- Carries the electronics inside a sealed camera tube, and draws out with them.
- Datum: the tube's axis and mid-length; y toward the rear.
- It rests on ledges 12 mm below the axis, inside two rings of 69 mm bore. Ledge screws, 2.9 mm: x ±23, y 118 and −121. The front ring's outer face is at y −131, the rear one's at 128.
- Camera mount on top, sharing the front ledge: 2.9 mm screws at x ±9.5, y −121.
- Computer on top, M2.5 posts on 49 × 58 mm, centre y −56.
- Modem below, M2.5 posts on 39 × 57 mm, centre y −62.
- Supply board below, M2.5 posts on 48 × 76 mm, centre y 66.
- Autopilot with compass, taped on top, 40 × 68 mm, centre y 80.
- Load: 0.25 kg of electronics at 5 g, 12 N.
- Dry; 20 a year.

A single flat plate can carry boards on both faces, and all of them stay within reach once it is out. It is laser cut from 3 mm 6061-T6. Aluminium doesn't disturb the compass that rides on it, as steel would.

The rings set the width. At 12 mm below the axis their bore is 64.7 mm across, so a 60 mm tray passes with about 2 mm a side. The length is 258 mm, from the front ring's outer face to 1 mm short of the rear one's.

Strength isn't the limit: 12 N spread over the 239 mm between ledge screws gives 4 MPa. The thickness serves the threads. Twelve M2.5 holes are tapped straight into the plate, and 3 mm gives them more than six turns, so the boards need no loose nuts.

The ledge and mount holes are 3.4 mm clearance holes, since those screws cut their own thread in the ledges.

The part in CadQuery (millimetres):

```python
"""Tray. x and y are measured from the brief's datum; z = 0 is the underside, 12 mm below the tube's axis."""

import cadquery as cq

M3_CLEAR = 3.4
T = 3  # thickness of the plate
BULKHEAD_Y = 125
BULKHEAD_FACE = BULKHEAD_Y + T
STANDOFF_L = 25
TRUSS_Y = BULKHEAD_FACE + STANDOFF_L  # also the inner face of the tube's rear end plate
LIP_T = 6
SPIGOT_L = 22
TUBE_L = 2 * (TRUSS_Y - LIP_T)
PILLAR_L = 25
TRAY_W = 60
TRAY_END = TRUSS_Y - PILLAR_L
TRAY_RING_T = 6
LEDGE_SCREW = (23, 10)
FRONT_RING_Y = SPIGOT_L - TUBE_L / 2 - TRAY_RING_T  # the front ring's outer face
COMPUTER_HOLES = (49, 58)
COMPUTER_Y = -46
MODEM_HOLES = (39, 57)
MODEM_Y = -62
INTERFACE_HOLES = (48, 76)
INTERFACE_Y = 66
MOUNT_SCREW_X = 9.5
MOUNT_SCREW_Y = FRONT_RING_Y + LEDGE_SCREW[1]
CORNERS = [(1, 1), (-1, 1), (-1, -1), (1, -1)]


def left_and_right(points):
    return [(s * x, y) for x, y in points for s in (1, -1)]


def square_of(width, length):
    return [(sx * width / 2, sy * length / 2) for sx, sy in CORNERS]


LEDGE_SCREWS = left_and_right([(LEDGE_SCREW[0], TRAY_END - LEDGE_SCREW[1]), (LEDGE_SCREW[0], FRONT_RING_Y + LEDGE_SCREW[1])])
MOUNT_SCREWS = left_and_right([(MOUNT_SCREW_X, MOUNT_SCREW_Y)])
COMPUTER_POSTS = [(x, COMPUTER_Y - 10 + y) for x, y in square_of(*COMPUTER_HOLES)]
UNDER_POSTS = [(x, at + y) for at, pattern in ((MODEM_Y, MODEM_HOLES), (INTERFACE_Y, INTERFACE_HOLES)) for x, y in square_of(*pattern)]

result = (
    cq.Workplane("XY", origin=(0, FRONT_RING_Y, 0))
    .box(TRAY_W, TRAY_END - 1 - FRONT_RING_Y, T, centered=(True, False, False))
    .edges("|Z")
    .fillet(3)
    .faces(">Z")
    .workplane(origin=(0, 0, 0))
    .pushPoints(LEDGE_SCREWS + MOUNT_SCREWS)
    .hole(M3_CLEAR)
    .pushPoints(COMPUTER_POSTS + UNDER_POSTS)
    .hole(2.5)  # tapped
)
```
